We need a carrier for two connectors at the rear of a freezer's electrics box: the mains inlet and the alarm socket. 1,500 a year.

The box is 1 mm galvanised steel, open to the rear, 248 mm wide inside. Seen from the freezer's front, take the left inner face, the top inner face and the rear opening plane as zero. The inlet is centred 39 mm from the left and 35 mm down. It snaps into a 27.5 x 47.5 mm opening in 1.5 mm sheet. The alarm socket has an M16 thread and a locknut, and is centred 169 mm from the left and 35 mm down.

A flat cover closes the rear plane, so only the connectors may pass it. The control board goes in afterwards from the rear; its top edge is 79 mm down. People push and pull the plugs with up to 60 N. The part must be earthed through the box. The place is dry.

The inlet's snaps settle the sheet: 1.5 mm. Galvanised steel needs no paint, so spot welds to the box also make the earth path.

I make it a shallow U, laser-cut and bent twice. The web is 248 mm wide and lies in the rear plane. A 22 mm flange at each end runs forward along the box's side and gives room for welds. The flanges also hold the web's ends against plug forces, and the mains inlet, which is used most, sits only 39 mm from one of them.

The web is 68 mm high. That leaves about 10 mm of steel above and below the 47.5 mm opening. Set 1 mm under the box's top, it ends 69 mm down, so the board passes with 10 mm to spare. The alarm socket gets a plain 16.2 mm hole. The inlet's opening starts 25 mm from the side, well clear of the bend.

The model, in OpenSCAD:

```openscad
// Inlet bracket, drawn in the freezer's coordinates: x to the right, y to the rear, z up.
// The brief's zero faces are x = 91 (left inner face), z = 419 (top inner face) and y = 848.5 (rear plane).

$fn = 96;
eps = 0.01;

DEPTH = 850;
SKIN = 1;
LUG = 22;
PANEL = 1.5;
BASE_BACK = DEPTH - PANEL;
TRAY_X = [90, 340];
INLET = [130, 384];
ALARM = [260, 384];

x0 = TRAY_X[0] + SKIN;
x1 = TRAY_X[1] - SKIN;
height = 68;

// Rectangle with its two back corners rounded.
module round_back(xs, ys, r) {
    hull() {
        translate([xs[0], ys[0]])
            square([xs[1] - xs[0], ys[1] - ys[0] - r]);
        for (x = [xs[0] + r, xs[1] - r])
            translate([x, ys[1] - r])
                circle(r);
    }
}

// Sheet with a lug at each end, bent at an inner radius of one thickness.
module folded(xs, ys, t, span) {
    translate([0, 0, span[0]])
        linear_extrude(span[1] - span[0])
            difference() {
                round_back(xs, ys, 2 * t);
                round_back([xs[0] + t, xs[1] - t], [ys[0] - eps, ys[1] - t], t);
            }
}

module holes(d, point, depth = 6) {
    translate([point[0], point[1] + eps, point[2]])
        rotate([90, 0, 0])
            cylinder(d = d, h = depth + eps);
}

difference() {
    folded([x0, x1], [BASE_BACK - LUG, BASE_BACK], PANEL,
           [INLET[1] - height / 2, INLET[1] + height / 2]);

    // IEC C14 inlet with switch
    translate([INLET[0], BASE_BACK - PANEL / 2, INLET[1]])
        cube([27.5, PANEL + 2 * eps, 47.5], center = true);

    holes(16.2, [ALARM[0], BASE_BACK, ALARM[1]]);
}
```
